Two rubber buffers stop a reformer's carriage at the home end. Each needs an arm that holds it forward of a sliding crossbar, and that arm is your part: 3,000 a year.

Datum is the crossbar's front face, a flat wall of a 25.4 mm square steel tube, 2 mm thick, with 3 mm corner radii. The arm is welded there, square to the face and centred on its height. The buffer's back must lie 117.3 mm in front. The buffer is bought, 50 mm in diameter, with an M10 x 25 stud, and has to be replaceable. In normal use it is touched gently; an empty carriage that slips strikes it with an estimated 11 kN, straight along the arm. The crossbar is plated after welding.

The load runs straight along the arm, so a plain round bar is enough. At 15.875 mm diameter, 11 kN gives 56 MPa in the solid part and about 92 MPa where the thread hollows it. Buckling is far off: with a free end, Euler's load is about 117 kN, and the bar yields long before that, at about 28 kN where it is hollow. S235 does it and welds to the tube without trouble.

The tube's wall is the weak spot. By the usual rule for a round bar on the face of a square tube, 2 mm of S235 caves in at about 7.3 kN, and the blow is 11 kN: the seat of an arm that ended on the face would be too weak by a third. So the arm runs through both walls and is welded all round to each, which doubles the hold to about 14.6 kN. That takes a 16.2 mm hole in each wall, which I ask of the crossbar's designer, and a bar 146.2 mm long: 117.3 mm in front of the tube, 25.4 mm through it and 3.5 mm for the bead behind it.

The diameter is set as much by the ends. It leaves 3 mm of wall round the M10 thread and 4.8 mm above and below, out to the edges of the 25.4 mm tube, for the weld bead; 1.8 mm of that is flat, and the rest rounds off with the corner.

The bar is sawn to 146.2 mm. Its thread is 29 mm deep for the 25 mm stud, so the buffer seats on the bar's end and not on the thread's bottom; the drill goes 4 mm deeper. A worn buffer simply unscrews. After welding, the arm is chromed with the crossbar, with the thread masked.

CAD program (CadQuery, mm):

```python
"""Stop arm."""

import cadquery as cq

CORE = {4.2: 3, 5: 4.2, 6: 5, 8: 6.8, 10: 8.5, 12: 10.5, 16: 14.5}
RUN_OUT = 4  # a blind hole is drilled so much deeper than its thread
LAND = 3.5  # room for a weld's bead
PEG_D = 15.875
SPRING_BAR = 25.4
SPRING_BAR_X = 65
HOME_BUFFER = 50
HOME_THREAD = 10
HOME_STUD = 25
FRAME_X = 245
STOP_L = FRAME_X - HOME_BUFFER - SPRING_BAR_X - SPRING_BAR / 2

length = STOP_L  # in front of the crossbar, whose front face is z = 0
root = SPRING_BAR + LAND  # through both of its walls, and welded to each
d = HOME_THREAD
depth = HOME_STUD + 4

result = (
    cq.Workplane("XY", origin=(0, 0, -root))
    .circle(PEG_D / 2)
    .extrude(root + length)
    .faces(">Z")
    .workplane()
    .hole(d, depth)
    .faces(">Z")
    .workplane()
    .hole(CORE[d], depth + RUN_OUT)
)
```
